A small gearbox drives the main brush of a robot vacuum, down where hair and grit fly. Design the cover that closes it and holds the free end of its gear pin.

Take the gear case's open rim as the zero plane, and the roller's axis as origin, with x forward and z up. The case's inside is a band round three circles: radius 12.6 at the origin, 17.2 at (17, 9) and 12 at (33.7, 17.9). Its walls are 2 mm thick, but draft on their outside leaves 1.88 mm at the rim. Pilot holes for 2.2 mm screws are at (−14.7, −5.3), (4, 24.5) and (44.3, 7.3).

The pin, 2 mm across, stands at (17, 9) and ends 2.7 mm beyond the rim. It stays in place only if the cover keeps it there. When the brush jams, the gear loads it with up to 14 N, shared between case and cover. Outside the rim 6 mm are free. The yearly number is 200,000.

The cover is a flat ABS plate, injection moulded and gated on its edge. At 2 mm it matches the case's walls, and its outline runs 1.9 mm outside the band, which is flush with the rim to 0.02 mm.

Three round lugs of 5 mm carry 2.5 mm holes over the case's pilots.

The plate alone is too thin for the pin, which reaches 2.7 mm past the rim. A 5 mm boss over it brings the height to 4 mm. The blind hole in it is 2.04 mm across and 2.9 deep: the pin has 0.2 mm of end play, and 1.1 mm of plastic closes the end, so the pin can't walk out and no hair gets in. Even if the cover took all 14 N, the pressure would be 14 / (2 × 2.7) = 2.6 MPa, which ABS bears. The boss ends 2 mm above the plate, within the 6 mm of room.

CAD program (FreeCAD, mm):

```python
"""Brush gear cover, drawn at its place in the robot: the roller's axis is at x = -20, z = 19, the case's rim at y = 87.8, and the boss points to +y."""

import math
import FreeCAD as App
import Part
from FreeCAD import Vector


def polar(radius, angle, centre=(0, 0)):
    return centre[0] + radius * math.cos(math.radians(angle)), centre[1] + radius * math.sin(math.radians(angle))


WALL = 2
PLAY = 0.2  # running fits between mouldings
SMALL_BOSS_D = 5
SMALL_CLEAR_D = 2.5
CASE_DEPTH = 11.8
GEAR_PIN_D, GEAR_PIN_L, GEAR_PIN_FLOOR = 2, 13.8, 0.7  # needle rollers, 0.2 shorter at the least, lie captive in blind holes
MOTOR_SCREW = 8
ROLLER = (-20, 19)
HOOD_Y = (-95, 76)
BRUSH_SLOPE, BRUSH_STAGES = 28, ((0.8, 28, 20), (0.5, 64, 12))
BRUSH_LUGS = ((0, 200), (1, 130), (-1, -45))


def train(start, slope, stages):
    """The centres of a gear train that runs in a line, from its output to its motor."""
    centres = [start]
    for module, wheel, pinion in stages:
        centres.append(polar(module * (wheel + pinion) / 2, slope, centres[-1]))
    return centres


BRUSH_TRAIN = train(ROLLER, BRUSH_SLOPE, BRUSH_STAGES)


def place(point, level):
    """A point (x, z) at a level above the case's floor."""
    return Vector(point[0], HOOD_Y[1] + level, point[1])


def cylinders(d, points, start, end):
    return [Part.makeCylinder(d / 2, end - start, place(p, start), Vector(0, 1, 0)) for p in points]


def wrap(rounds, level):
    """The outline of a band drawn tight round circles (centre, radius), given anticlockwise."""
    normals = []
    for (a, ra), (b, rb) in zip(rounds, rounds[1:] + rounds[:1]):
        normals.append(math.degrees(math.atan2(b[1] - a[1], b[0] - a[0]) - math.acos((ra - rb) / math.dist(a, b))))
    edges = []
    for k, (centre, r) in enumerate(rounds):
        turn, (ahead, ahead_r) = (normals[k] - normals[k - 1]) % 360, rounds[(k + 1) % len(rounds)]
        arc = [place(polar(r, normals[k - 1] + turn * f, centre), level) for f in (0, 0.5, 1)]
        edges.append(Part.Arc(*arc).toShape())
        edges.append(Part.LineSegment(arc[2], place(polar(ahead_r, normals[k], ahead), level)).toShape())
    return Part.Face(Part.Wire(edges))


def case_radii(stages):
    return {0: stages[0][0] * (stages[0][1] / 2 + 0.65) + 0.9, 1: stages[1][0] * (stages[1][1] / 2 + 0.65) + 0.9, -1: MOTOR_SCREW + 4}


def case_outline(centres, stages, grow, level):
    return wrap([(centres[k], case_radii(stages)[k] + grow) for k in (0, 1, -1, 1)], level)


def case_screws(centres, stages, lugs):
    return [polar(case_radii(stages)[k] + WALL + 1, angle, centres[k]) for k, angle in lugs]


def gear_cover(centres, stages, lugs):
    screws, top = case_screws(centres, stages, lugs), CASE_DEPTH + WALL
    pin_end = GEAR_PIN_FLOOR + GEAR_PIN_L + PLAY
    plate = case_outline(centres, stages, WALL - 0.1, CASE_DEPTH).extrude(Vector(0, WALL, 0))
    lug_discs = cylinders(SMALL_BOSS_D, screws, CASE_DEPTH, top)
    bosses = cylinders(GEAR_PIN_D + 3, centres[1:-1], top, pin_end + 1.1)
    cover = plate.multiFuse(lug_discs + bosses).removeSplitter()
    holes = cylinders(SMALL_CLEAR_D, screws, CASE_DEPTH, top)
    holes += cylinders(GEAR_PIN_D + 0.04, centres[1:-1], CASE_DEPTH, pin_end)
    return cover.cut(holes).removeSplitter()


result = gear_cover(BRUSH_TRAIN, BRUSH_STAGES, BRUSH_LUGS)
Part.show(result)
```
